Please design the planet gear for the last stage of a wheel reducer. Three of them turn on fixed pins on a 54 mm circle, between a sun of 18 teeth and a ring of 90 teeth, both module 1 with a 20° pressure angle.

Each runs on a drawn-cup needle bearing, 10×14×15, whose cup has to sit tight in the gear. The pin stands between two flat steel faces 18 mm apart, and a thrust washer, 10×24×1, lies against each face. Posts beside the gear leave a round pocket of 20 mm radius about the pin.

At peak the sun passes 36 N m to the three planets together, in either direction. The planets turn at up to 250 rpm in grease. Six go in each product, so 1,200 a year.

The tooth count follows from its neighbours: (90 − 18) / 2 = 36. That makes the gear 38 mm over the tips, 1 mm clear of the pocket all round.

Each mesh carries 36 / 0.009 / 3 = 1,333 N. Sun and ring push the same way, so the bearing sees about 2.7 kN. I use almost all the width there is: 18 mm less two washers leaves 16 mm, and a 15.8 mm gear keeps 0.2 mm of float.

The steel is 16MnCr5, hobbed, case-hardened and ground, because each tooth is loaded on both flanks in every turn. The teeth are 0.05 mm thin for backlash.

The bore is 13.985 mm, which grips the 14 mm cup without closing it on its needles. Nearly 10 mm of steel between bore and tooth roots keeps it round. The blank is a plain ring, so several can be hobbed in one stack.

The model, in CadQuery:

```python
"""Second planet."""

import math
import cadquery as cq

EDGE = 0.3  # lead-in chamfer of small holes and pins, and broken edges
CUP_PRESS = 0.015
NEEDLES_2 = (10, 14, 15)
PLANET_TEETH = 36
BACKLASH = 0.05
MODULE_2 = 1
PLANET_2_W = 16
END_FLOAT = 0.2


def tip_d(module, teeth):
    return module * (teeth + 2)


def tube(bore, outside, width, edge):
    return cq.Workplane("XY").circle(outside / 2).circle(bore / 2).extrude(width).faces("|Z").edges().chamfer(edge)


def flank(module, teeth, inner_r, outer_r, thinning, count=3):
    """Points of a 20 degree involute flank, as (radius, angle from the tooth's middle)."""
    pressure = math.radians(20)
    base_r = module * teeth / 2 * math.cos(pressure)
    half = (math.pi / 2 - thinning / module) / teeth + math.tan(pressure) - pressure
    low, high = (math.sqrt(max(r * r / base_r**2 - 1, 0)) for r in (inner_r, outer_r))
    rolls = [math.sqrt(low**2 + (high**2 - low**2) * k / (count - 1)) for k in range(count)]
    return [(base_r * math.hypot(1, t), half - t + math.atan(t)) for t in rolls]


def polar(r, angle):
    return (r * math.cos(angle), r * math.sin(angle))


def tooth_gaps(module, teeth, width):
    """What the hob takes from a blank."""
    inner_r, outer_r = (module * (teeth / 2 + h) for h in (-1.25, 1))
    side = flank(module, teeth, inner_r, outer_r, BACKLASH)
    step, root = 2 * math.pi / teeth, side[0][1]
    gaps = cq.Workplane("XY").circle(outer_r + 1).moveTo(*polar(inner_r, -root))
    for k in range(teeth):
        mid = k * step
        up, down = [polar(r, mid - a) for r, a in side], [polar(r, mid + a) for r, a in reversed(side)]
        gaps = (
            gaps.lineTo(*up[0])
            .threePointArc(up[1], up[2])
            .threePointArc(polar(outer_r, mid), down[0])
            .threePointArc(down[1], down[2])
            .lineTo(*polar(inner_r, mid + root))
            .threePointArc(polar(inner_r, mid + step / 2), polar(inner_r, mid + step - root))
        )
    return gaps.close().extrude(width)


width = PLANET_2_W - END_FLOAT
blank = tube(NEEDLES_2[1] - CUP_PRESS, tip_d(MODULE_2, PLANET_TEETH), width, EDGE)

result = blank.cut(tooth_gaps(MODULE_2, PLANET_TEETH, width))
```
